Eighteen metres of floating cable, 8.5 mm thick and counted as a 20 N load, hang as a coil about 55 mm thick on the front of a trolley's loop handle. The support for that coil is the part wanted, 20,000 a year. Heights are from the floor. The handle's front face leans back 9 degrees; 95 mm each side of the middle its bar is solid from height 826 to 893, and two 4.8 × 16 thread-forming screws come through its 4.5 mm wall from the rear at height 879. In the middle a post 70 mm wide stands up to 30 mm proud of that face, and ends at height 872. The coil may be thrown on carelessly, must not slide off the front, and must not be kinked. Sun and pool water reach it.

A wide deck with rounded ends lets the cable bend gently, and a front lip 27 mm high stops the coil. From the handle to the lip there are about 150 mm, nearly three times the neat coil, because owners will not wind it neatly.

The coil turns down over the deck's ends, and square ends would kink the cable over a sharp edge. They are therefore rounded to 25 mm, three times the cable's thickness, and the 3 mm wall follows. The lip stands between the rounded ends and is about 165 mm wide at its top; its rear slopes at 46 degrees, so a turn thrown on it slides back to the deck. The deck's rear wall stands 12 mm in front of the handle, where a stray turn of the 8.5 mm cable could drop in and be bent over a screw boss. A ledge 10 mm deep, rounded at its ends like the deck, covers that gap but for 2 mm, so that only the bosses and heels touch the handle.

The worst case is the coil lying against the lip, about 130 mm from the handle: 20 N gives 2.6 Nm. Heels below the screw bosses reach down 22 mm and bear on the handle, so each of the two screws holds only about 60 N. Without the heels the bosses alone would have to resist the tilt.

That is light enough for unfilled polypropylene, which needs a UV stabiliser against the sun. It is injection moulded as a 3 mm shell open underneath, with ribs under the deck and in the lip, 1.4 to 1.9 mm thick at the root, and a cross rib of 2.8 mm in the lip. A slide from the rear forms the screw bosses and the underside of the ledge, which is 2.4 mm thick. The skirt is notched to pass the middle post.

The part in CadQuery (millimetres):

```python
"""Hanger. z is the height from the floor and x = 0 the middle; y runs to the rear, and the handle's front face lies at y = 12 at height 840."""

import math
import cadquery as cq

HEAVY = 3
FINE = 0.6
SIDES = (1, -1)
FAR = 600  # length of trimming cuts
BIG = (4.8, 16, 3.8, 5.3, 10)
COLUMN_HALF = 32
NECK_ROWS = [(750, -21), (785, -24), (820, -20), (845, -14), (872, -6)]  # z, y of the front
LOOP_AT = 840
LOOP_Y = 12
LOOP_LEAN = 0.16
HANGER = [(124, 9, 2), (128, -150, 20), (92, -190, 25)]
HANGER_Z, HANGER_DECK, HANGER_LIP, HANGER_LIP_Y, HANGER_SCREW, HANGER_RIBS = 862, 890, 917, -140, (95, 879), (-54, -18, 18, 54)
HANGER_END = [(123, 800), (122, HANGER_DECK + 0.2, 25)]  # right half of the deck seen from the front, with its end rounded for the cable


def both(half):
    """A symmetric outline from its right half."""
    return [*half, *((-p[0], *p[1:]) for p in reversed(half))]


def outline(workplane, points, inset=0):
    """A closed outline through points (u, v, corner radius), drawn in by inset."""
    flat = [cq.Vector(p[0], p[1]) for p in points]
    hand = math.copysign(1, sum(a.cross(b).z for a, b in zip(flat, flat[1:] + flat[:1])))
    corners = []
    for k, p in enumerate(flat):
        come, go = (p - flat[k - 1]).normalized(), (flat[(k + 1) % len(flat)] - p).normalized()
        bend = math.atan2(come.cross(go).z, come.dot(go))
        left = cq.Vector(-come.y - go.y, come.x + go.x).normalized()
        p = p + left * (hand * inset / math.cos(bend / 2))
        r = max(points[k][2] - inset * hand * math.copysign(1, bend), 0.4) if len(points[k]) > 2 else 0
        reach = r * math.tan(abs(bend) / 2)
        middle = p + left * math.copysign(r / math.cos(bend / 2) - r, bend)
        corners.append([(v.x, v.y) for v in (p - come * reach, middle, p + go * reach)] + [r])

    drawn = workplane.moveTo(*corners[0][0])
    for k, (start, middle, end, r) in enumerate(corners):
        if k:
            drawn = drawn.lineTo(*start)
        if r:
            drawn = drawn.threePointArc(middle, end)
    return drawn.close()


def front(y):
    """A workplane at y that faces the front."""
    return cq.Workplane("XZ", origin=(0, y, 0))


def across(points, inset=0):
    """A side view (y, z) carried through the whole width."""
    return outline(cq.Workplane("YZ", origin=(-FAR, 0, 0)), points, inset).extrude(2 * FAR)


def slots(xs, width, y0, y1, top, bottom):
    """Upright slots along y that narrow downward."""
    return (
        cq.Workplane("XY", origin=(0, (y0 + y1) / 2, top))
        .pushPoints([(x, 0) for x in xs])
        .rect(width, y1 - y0)
        .extrude(bottom - top, taper=FINE)
    )


def loft(*sections):
    """A ruled loft through sections (points, z, inset)."""
    wires = [outline(cq.Workplane("XY", origin=(0, 0, z)), points, inset).val() for points, z, inset in sections]
    return cq.Workplane(obj=cq.Solid.makeLoft(wires, True))


def loop_front(z):
    return LOOP_Y + LOOP_LEAN * (z - LOOP_AT)


def hanger_body(inset=0):
    plan = both(HANGER)
    upper = both([(HANGER[0][0] - 3, HANGER[0][1] - 2.2, 2), (HANGER[1][0] - 14, HANGER[1][1] + 6, 20), (HANGER[2][0] - 6, HANGER[2][1] + 14, 25)])
    side = [(-FAR, HANGER_LIP), (HANGER_LIP_Y - 16, HANGER_LIP, 8), (HANGER_LIP_Y + 10, HANGER_DECK, 22), (FAR, HANGER_DECK), (FAR, 800), (-FAR, 800)]
    ends = both([*HANGER_END, (90, HANGER_DECK + 0.2, 8), (77, 940)])
    return (
        loft((plan, HANGER_Z - 10 - inset, inset), (plan, HANGER_Z + 18, inset + 0.6))
        .union(loft(
            (plan, HANGER_Z + 18, inset + 0.6),
            (upper, HANGER_LIP - 5 - inset / 3, inset - 1),
            (upper, HANGER_LIP + 3 - inset / 3, inset + 8),
        ))
        .intersect(across(side, inset))
        .intersect(outline(front(FAR), ends, inset).extrude(2 * FAR))  # the lip stands between the rounded ends
    )


def make_hanger():
    screws = [(side * HANGER_SCREW[0], HANGER_SCREW[1]) for side in SIDES]
    back = HANGER[0][1] - 2

    room = (
        hanger_body(HEAVY)
        .cut(slots((-60, 60), 2, -135, 20, HANGER_DECK + 25, HANGER_DECK - 14))
        .cut(slots(HANGER_RIBS, 2, HANGER[2][1], -150, HANGER_LIP, HANGER_Z + 14))
        .cut(slots([side * (HANGER_SCREW[0] - 8) for side in SIDES], 2.4, -135, 20, HANGER_DECK + 25, HANGER_DECK - 26))
    )

    # carries the deck on to 2 mm from the loop handle, so that no turn drops in behind it
    ledge = (
        outline(front(30), both(HANGER_END), 0.5).extrude(25)
        .cut(outline(front(40), both(HANGER_END), HEAVY - 40 * math.tan(math.radians(FINE))).extrude(40, taper=FINE))
        .intersect(across([(back, HANGER_Z), (loop_front(HANGER_Z) - 2, HANGER_Z), (loop_front(900) - 2, 900), (back, 900)]))
    )

    top, bottom = HANGER_LIP - 12, HANGER_Z - 12
    hook = (
        front(-140)
        .polyline([(-62, top), (62, top), (60, bottom), (-60, bottom)]).close()
        .extrude(20)
        .intersect(across([(-151.4, top), (-148.6, top), (-149.2, bottom), (-150.8, bottom)]))
        .cut(front(-140).polyline([(-70, HANGER_Z + 4), (70, HANGER_Z - 12), (70, 800), (-70, 800)]).close().extrude(20))
    )
    hook_top = (
        cq.Workplane("XY", origin=(0, -150, top))
        .rect(124, 2.8)
        .extrude(12)
        .intersect(hanger_body(1))
    )

    bosses = front(back).pushPoints(screws).circle((BIG[4] + 0.3) / 2).extrude(back - 30, taper=FINE)
    # heels, which bear on the loop handle
    heel_z = HANGER_Z - 5
    heels = (
        front(back)
        .pushPoints([(x, (heel_z + z) / 2) for x, z in screws])
        .rect(3.2, HANGER_SCREW[1] - heel_z)
        .extrude(back - 30, taper=FINE)
    )

    return (
        hanger_body()
        .cut(room)
        .cut(across([(-FAR, -FAR), (FAR, -FAR), (FAR, HANGER_Z - 30), (-FAR, HANGER_Z + 17)]))
        .cut(outline(front(-175), both([(70, 850), (68, HANGER_Z + 14, 3)])).extrude(FAR - 175))
        .cut(outline(front(40), both([(COLUMN_HALF + 6, 850), (COLUMN_HALF + 5, NECK_ROWS[-1][0] + 3, 2)])).extrude(40))
        .union(ledge)
        .union(hook)
        .union(hook_top)
        .union(bosses)
        .union(heels)
        .cut(across([(loop_front(800), 800), (FAR, 800), (FAR, 950), (loop_front(950), 950)]))
        .cut(front(30).pushPoints(screws).circle(BIG[2] / 2).extrude(30))
    )


result = make_hanger()
```
